A sliding beam runs between grooved rollers, and the upper ones must be adjustable until the beam has no play. This part carries such a roller on its carriage. The roller's inner ring has an 8 mm bore and is 12 mm wide with its shims; the M5 thread in the carriage lies 0.5 mm to the side of the roller's nominal centre, along the beam. In front, a cover 4 mm thick with a 12.5 mm hole surrounds the part, and the setting must be possible with that cover on. The roller presses with up to 300 N. Up to 0.4 mm of error in height has to be taken out either way. Make 400 a year.

Turning a bush whose hole is off centre moves the roller without any extra part. The 5.2 mm hole is offset by 0.5 mm, like the thread, so a quarter turn either way raises or lowers the roller by 0.5 mm. That covers the 0.4 mm asked for.

It is turned from stainless steel 303. The 7.98 mm shank slides into the roller's bore and is 11.8 mm long, 0.2 mm less than the ring. The M5 screw therefore clamps the ring and not the bush's end, and this holds the setting.

The 11 mm head passes through the cover's hole. It is 8 mm high, and two flats 9 mm apart begin 4.5 mm up, just outside the 4 mm cover, where a spanner reaches them. The thinnest wall, beside the offset hole, is 0.9 mm.

CAD program (OpenSCAD, mm):

```openscad
// Eccentric bush. Turned by its flats until the roller has no play, then held by its screw.

$fn = 96;

ROLLER_BORE = 8;
ROLLER_HUB_W = 12;
BUSH_HEAD_D = 11;
BUSH_HEAD = 4.5;
ECCENTRIC_HEAD = 8;
ECCENTRIC = 0.5;
BUSH_FLATS = 9;
BUSH_BORE = 5.2;
SIDES = [-1, 1];
eps = 0.01;

BUSH_D = ROLLER_BORE - 0.02;
BUSH_L = ROLLER_HUB_W - 0.2;

// A solid about z from its (radius, z) outline.
module turned(profile) {
    rotate_extrude() polygon(profile);
}

function bush_profile(head) = [
    [0, -BUSH_L],
    [BUSH_D / 2 - 0.3, -BUSH_L],
    [BUSH_D / 2, 0.3 - BUSH_L],
    [BUSH_D / 2, 0],
    [BUSH_HEAD_D / 2, 0],
    [BUSH_HEAD_D / 2, head],
    [0, head]
];

difference() {
    turned(bush_profile(ECCENTRIC_HEAD));

    for (s = SIDES)
        translate([-BUSH_HEAD_D, s * BUSH_FLATS - BUSH_FLATS / 2, BUSH_HEAD])
            cube([2 * BUSH_HEAD_D, BUSH_FLATS, ECCENTRIC_HEAD - BUSH_HEAD + eps]);

    translate([ECCENTRIC, 0, -BUSH_L - eps])
        cylinder(d = BUSH_BORE, h = ECCENTRIC_HEAD + BUSH_L + 2 * eps);
}
```
